Job: a threaded port in the wall of a sealed underwater hull, for a vacuum-test plug or a depth sensor.
- The hull is stainless, 165 mm outside, with a 1.2 mm wall and a 16 mm hole. The boss is welded in from outside and must not stand into the bore, where a tray slides.
- Plug and sensor have an M10 × 1.5 shank, 7 mm long, and seal under a 14 mm head.
- At the sensor, a rubber sleeve 9.8 mm across and 5 mm long lines the way in for its lead, behind the thread.
- 1 MPa outside, in sea water.
- 360 a year.

Stainless 316 bar, turned, because it is welded to a stainless wall and stays wet. It is a plain ring, 15.9 mm outside, which drops into the 16 mm hole with its inner end level with the hull's bore.

The length follows from what lies inside. The first 7 mm are a plain 10 mm bore, which takes the 5 mm rubber sleeve. They also keep the thread nearly 6 mm from the weld at the hull's skin, so heat doesn't close it. Then come 11 mm of M10 thread for a 7 mm shank, so the plug seats on its head before it runs out of thread. That makes 18 mm.

The outer face stands 16.8 mm off the hull, where a spanner reaches the plug. It is wider than the 14 mm head, which gives the seal a full seat. Both outer edges have a 0.4 mm chamfer.

The part in CadQuery (millimetres):

```python
"""Port boss."""

import cadquery as cq

result = (
    cq.Workplane("XY")
    .circle(15.9 / 2)
    .extrude(18)
    .edges("%CIRCLE")
    .chamfer(0.4)
    .faces(">Z")
    .workplane()
    .hole(10)
)
```
